- The gripping head of a glass lifter turns on this by hand, a quarter turn at a time. Datum: front face of the head's plate, measured backward.
- The plate is 8 thick, bored 30 with a 3.5 countersink in front, with six M8 threads on a 58 circle. In front of it 30 is free.
- Two dry bushes, bore 30, lie at 9 to 25 and 40 to 56.
- Behind them, from 56, come a thrust washer of 17 bore, 6 thick, and a spring stack 6.75 thick. The spindle must hold these compressed with 5.5 kN, and the clamping load must reach the bush only through the springs.
- If the glass jams, a cylinder can bend the spindle with 940 N m.
- It must never come undone in service.

The jam load sets the material. A 29.94 journal, which leaves 0.06 of play in the bushes, has a section modulus of 2,635 mm³, so 940 N m gives about 360 MPa. Where journal meets flange I put a 3 mm fillet, which the plate's countersink clears; I estimate 600 MPa there. Quenched and tempered 42CrMo4 yields at about 650, so it holds, without much to spare.

A flange 75 across and 9 thick lies in front of the plate, with six 9 mm holes for its screws. The journal ends at 54.5, inside the rear bush. If it ran past 56, the washer would land on its shoulder and the springs would no longer press on the bush.

The M16 end is 36 long, for washer, springs and a castle nut, with a 4 mm cross hole at 84 for a split pin. Journal, fillet, flange face and thread are turned in one chucking, so they run true to each other. The holes are drilled in a jig.

The part in CadQuery (millimetres):

```python
"""Spindle."""

import math
import cadquery as cq

PLATE_T = 8
CENTRE_HOLE, CENTRE_TAPER = 3, math.tan(math.radians(30))  # the 60 degree hole for the tailstock
CLEAR = {2: 2.4, 3: 3.4, 4: 4.5, 5: 5.5, 6: 6.6, 8: 9, 10: 11, 12: 13}
G18, G14 = 9.73, 13.16  # ISO 228 pipe threads G1/8 and G1/4
PITCH = {2: 0.4, 3: 0.5, 4: 0.7, 5: 0.8, 6: 1, 8: 1.25, 12: 1.75, 16: 2, G18: 0.907, G14: 1.337}
STUD_D = 16  # M16; the spindle's threaded end is SPINDLE_STUD long
DRY_BORE = 30
DRY_FLANGE_T = 2
SPINDLE_D = DRY_BORE - 0.06
SPINDLE_FILLET = 3
SPINDLE_FLANGE_D, SPINDLE_FLANGE_T, SPINDLE_PCD, SPINDLE_SCREWS = 75, 9, 58, 6
BOSS_L = 43
LINING_T = 3
THRUST_AT = PLATE_T + LINING_T + BOSS_L + DRY_FLANGE_T
SPINDLE_L, SPINDLE_STUD = THRUST_AT - 1.5, 36
THRUST_WASHER = (17, 45, 6)  # DIN 6340
SPRING_DISCS = 3
DISC_FITTED = 2.25
CASTLE_HEX = 13
CASTLE_AT = THRUST_AT + THRUST_WASHER[2] + SPRING_DISCS * DISC_FITTED
SPLIT_HOLE = 4
SPLIT_AT = CASTLE_AT + CASTLE_HEX + 2.25


def stud_end(shank, z, length, thread=STUD_D):
    """From a shank at z over its shoulder to the tip; the thread runs out under the washer."""
    lead, tip = 0.75 * PITCH[thread], z + length
    return [
        (shank / 2, z - 0.5),
        (shank / 2 - 0.5, z),
        (thread / 2, z),
        (thread / 2, tip - lead),
        (thread / 2 - lead, tip),
        (CENTRE_HOLE * CENTRE_TAPER, tip),
        (0, tip - CENTRE_HOLE),
    ]


flange = SPINDLE_FLANGE_D / 2
root = SPINDLE_D / 2 + 1
piece = (
    cq.Workplane("XZ")
    .polyline([
        (0, -SPINDLE_FLANGE_T),
        (flange, -SPINDLE_FLANGE_T),
        (flange, -0.5),
        (flange - 0.5, 0),
        (SPINDLE_D / 2, 0),
        *stud_end(SPINDLE_D, SPINDLE_L, SPINDLE_STUD),
    ])
    .close()
    .revolve(360, (0, 0, 0), (0, 1, 0))
    .edges(cq.selectors.BoxSelector((-root, -root, -0.1), (root, root, 0.1), boundingbox=True))
    .fillet(SPINDLE_FILLET)
    .faces("<Z")
    .workplane(origin=(0, 0, 0))
    .polarArray(SPINDLE_PCD / 2, 0, 360, SPINDLE_SCREWS)
    .hole(CLEAR[8])
)

split_bore = (
    cq.Workplane("YZ", origin=(0, 0, SPLIT_AT))
    .circle(SPLIT_HOLE / 2)
    .extrude(STUD_D, both=True)
)

result = piece.cut(split_bore)
```
